300 motors a year each need a three-phase winding to spin a pump rotor with a two-pole magnet to 33,000 rpm. The laminated core is 24 mm long with a 34.8 mm bore and twelve slots, which run from 19.5 to 25 mm radius between teeth 4.5 mm wide and open inward through 2 mm gaps. The shaft is 34 mm across. At each end there is 17 mm of axial room, and lead ways begin at 33.5 mm radius. The supply is 48 V and 11 A, and the voltage generated at full speed has to stay below that. It works in nitrogen near vacuum, cooled only through the core.

Generated voltage limits the turns and current sets the copper. I use 7 turns in each slot, star-connected for two poles, and estimate 41 V at full speed, to be measured. Each turn is 11 strands of 0.5 mm enamelled wire, 2.16 mm² together, so 11 A gives 5.1 A/mm². The strands feed easily through the 2 mm slot openings.

Copper fills 15.1 of about 39 mm² in a slot, or 0.39, which leaves room for liners and hand winding. The slot bundles keep 0.2 mm off the teeth for the liner. At each end the turns cross over in a ring 9 mm high, from 19.5 to 29 mm radius: clear of the shaft by 2.5 mm and of the lead ways by 4.5 mm. The whole is vacuum-impregnated. Resin carries heat to the core where thin gas can't, and closes pockets that would outgas.

The part in OpenSCAD (millimetres):

```openscad
// Motor winding.

$fn = 96;

MOTOR_H = 24;
YOKE_R = 29;
SLOTS = 12;
TOOTH_W = 4.5;
SLOT_FROM = 19.5;
SLOT_TO = 25;
END_TURN = 9;

// A turned ring with its square corners broken.
module ring(inner, outer, height, edge) {
    rotate_extrude()
        polygon([
            [inner + edge, 0], [outer - edge, 0],
            [outer, edge], [outer, height - edge],
            [outer - edge, height], [inner + edge, height],
            [inner, height - edge], [inner, edge]
        ]);
}

module slots(count, tooth, inner, outer) {
    difference() {
        circle(outer);
        circle(inner);
        for (i = [0 : count - 1])
            rotate((i + 0.5) * 360 / count)
                translate([-0.5, -tooth / 2])
                    square([outer + 1, tooth]);
    }
}

union() {
    linear_extrude(MOTOR_H)
        slots(SLOTS, TOOTH_W + 0.4, SLOT_FROM + 0.4, SLOT_TO - 0.2);
    for (z = [-END_TURN, MOTOR_H])
        translate([0, 0, z])
            ring(SLOT_FROM, YOKE_R, END_TURN, 1);
}
```
